In a telescopic leg rod, something must guide the top of the inner tube inside the outer one, without lubrication.

- Inner tube: 12 × 8 mm outside, R1.7 corners.
- Outer tube's bore: 15.6 × 11.6 mm, R2 corners, anodised aluminium. A slot 5.4 mm wide runs up the middle of its back, one of the two wider walls, to 90 mm above the tube's lower end. The guide passes over it in the last 60 mm or so of the stroke, and at full reach the side load presses it on that wall.
- A 3 mm pin crosses the inner tube's 12 mm width, 5 mm below its top, and stands 1 mm proud at each side. It must carry no load from the guide.
- Above lies a metal flange, 14.8 × 10.8 mm, level with the tube's top. Below lies a soft stop ring of the same outline, whose top is 10 mm under the flange.
- Stroke up to 170 mm, of which a usual step takes about 75 mm. Side load about 130 N at full reach.
- At full reach a stumble squeezes the part lengthwise with 150 N.
- Needed: 4,000 a year.

It slides dry at every step under a modest load, so I use a filled PTFE bearing grade. The section is constant, which lets me saw it from extruded tube and drill it in a jig.

Outside it is 15.2 × 11.2 mm, with 0.2 mm of play a side in the bore. The wall is 1.55 mm, which leaves 0.05 mm a side on the inner tube. It fills the 10 mm between flange and stop ring. At full reach the 130 N side load bears only where the inner tube backs the wall, on its flat between the corners, 8.6 mm wide, less the 5.4 mm slot: 3.2 × 10 mm, or 4.1 MPa. Filled PTFE bears that in slow sliding.

PTFE creeps under a point load, so the pin must not bear on it. The cross hole is 3.6 mm for a 3 mm pin. The 150 N squeeze then goes through the part of the end face under the flange, about 60 mm², at 2.5 MPa.

The model, in OpenSCAD:

```openscad
// Piston. A glide ring round the top of the inner tube.

$fn = 96;
eps = 0.01;

OUTER = [18, 14, 3.2];  // width, depth, corner
INNER = [12, 8, 1.7];
TUBE_WALL = 1.2;
PISTON_H = 10;
PISTON_PLAY = 0.2;
PISTON_HOLE = 3.6;
PISTON = OUTER - (TUBE_WALL + PISTON_PLAY) * [2, 2, 1];
PISTON_WALL = (PISTON[0] - INNER[0]) / 2 - 0.05;

// A rounded rectangle (width, depth, corner), larger by so much all round.
function grown(size, by) = size + by * [2, 2, 1];

module rounded_rectangle(size) {
    offset(r = size[2])
        square([size[0] - 2 * size[2], size[1] - 2 * size[2]], center = true);
}

module tube_section(size, wall) {
    difference() {
        rounded_rectangle(size);
        rounded_rectangle(grown(size, -wall));
    }
}

module piston() {
    difference() {
        linear_extrude(PISTON_H)
            tube_section(PISTON, PISTON_WALL);
        translate([0, 0, PISTON_H / 2])
            rotate([90, 0, 90])
                cylinder(d = PISTON_HOLE, h = PISTON[0] + 2 * eps, center = true);
    }
}

piston();
```
